A deep-sea gripper has two opposed jaws, 40 a year in all, which must open to 60 mm and press with 100 N each at their tips, on rock, metal and rope in sea water. From the hand's centreline, the 5 mm pivot pins stand 22 mm to either side in forks 20.2 mm high, each with two bought bushes of 7 mm outside and 10 mm length. A 10 mm rod on the centreline pulls with 600 N to shut both jaws through one 4 mm cross pin, 20 mm long, which lies 7 mm behind the pivots when they are shut and moves 14 mm forward to open them.

The jaws scrape on hard things in salt water, where a coating would wear through, so they are milled from 316 and passivated.

Each jaw is 20 mm high at its pivot and reaches 53 mm ahead of it. Half the rod's pull gives at least 300 × 22 / 53 = 125 N at the tip, which leaves a fifth for friction. Over the rod's 14 mm stroke the jaw turns 35°, and the tips open to 69 mm.

The lever fills only the top 4.8 mm of the height, beside the rod. So one shape serves both sides: turned over, the second jaw's lever passes under the rod. A 4.05 mm slot lets the cross pin slide the 1.1 mm by which its distance from the pivot changes.

The finger tapers to 12 mm high at the tip to reach into gaps. Four grooves of 2.1 mm radius, milled 1 mm deep across the gripping face, leave teeth between them. Their centres lie 1.1 mm outside the face, where a drill would find no hold.

CAD program (CadQuery, mm):

```python
"""Jaw. About its pivot, shut; the other jaw is the same piece turned over."""

import math
import cadquery as cq

ROD_D = 10
JAW_PIVOT = (64, 22)
JAW_LENGTH = 53
JAW_HIGH = 20
JAW_HUB = 9
JAW_LEVER = 7
JAW_OUTLINE = [(0, JAW_HUB, 0), (13, 8, 6), (45, -10.5, 30), (JAW_LENGTH, -13, 1), (JAW_LENGTH, -22, 0), (29, -22, 0), (21, -12, 6), (10, -JAW_HUB, 10), (0, -JAW_HUB, 0)]
JAW_TAPER, JAW_TIP = 16, 12  # where it begins to thin; height at the tip
JAW_TEETH = (33, 38, 43, 48)
JAW_BUSH = 7


def lever_slot():
    """The rod's pin runs in this slot, on the line from the pivot: middle, direction in degrees, length."""
    reach, angle = math.hypot(JAW_LEVER, JAW_PIVOT[1]), math.atan2(-JAW_PIVOT[1], -JAW_LEVER)
    middle = (reach + JAW_PIVOT[1]) / 2
    return (middle * math.cos(angle), middle * math.sin(angle)), math.degrees(angle), reach - JAW_PIVOT[1] + 0.4


middle, angle, length = lever_slot()
top, tip = JAW_HIGH / 2, JAW_TIP / 2

jaw = cq.Workplane("XY").polyline([(x, y) for x, y, _ in JAW_OUTLINE]).close().extrude(top, both=True)
for x, y, radius in JAW_OUTLINE:
    if radius:
        jaw = jaw.edges("|Z").edges(cq.selectors.NearestToPointSelector((x, y, 0))).fillet(radius)
jaw = jaw.union(cq.Workplane("XY").circle(JAW_HUB).extrude(top, both=True))

# The lever lies above the rod
low = ROD_D / 2 + 0.2
above = cq.Workplane("XY", origin=(0, 0, low))
lever = (
    jaw.intersect(above.box(200, 200, top - low, centered=(True, True, False)))
    .union(
        above.center(middle[0] / 2, middle[1] / 2)
        .slot2D(1.06 * math.hypot(*middle) + 8.4, 8.4, angle)
        .extrude(top - low)
    )
    .edges("|Z")
    .filter(lambda e: e.Center().y < -5 and abs(math.hypot(e.Center().x, e.Center().y) - JAW_HUB) < 1)
    .fillet(4.5)
    .cut(above.center(*middle).slot2D(length + 4.05, 4.05, angle).extrude(top - low))
)
jaw = jaw.union(lever)

for side in (-1, 1):
    wedge = [(JAW_TAPER, top), (JAW_LENGTH, tip), (JAW_LENGTH + 1, tip), (JAW_LENGTH + 1, top + 1), (JAW_TAPER, top + 1)]
    jaw = jaw.cut(cq.Workplane("XZ").polyline([(x, side * z) for x, z in wedge]).close().extrude(250, both=True))

# The seat of the pivot's bushes, and the milled grooves that leave the teeth between them
jaw = jaw.cut(cq.Workplane("XY").circle(JAW_BUSH / 2).extrude(top, both=True))
jaw = jaw.cut(
    cq.Workplane("XY")
    .pushPoints([(x, -JAW_PIVOT[1] - 1.1) for x in JAW_TEETH])
    .circle(4.2 / 2)
    .extrude(top, both=True)
)

result = jaw
```
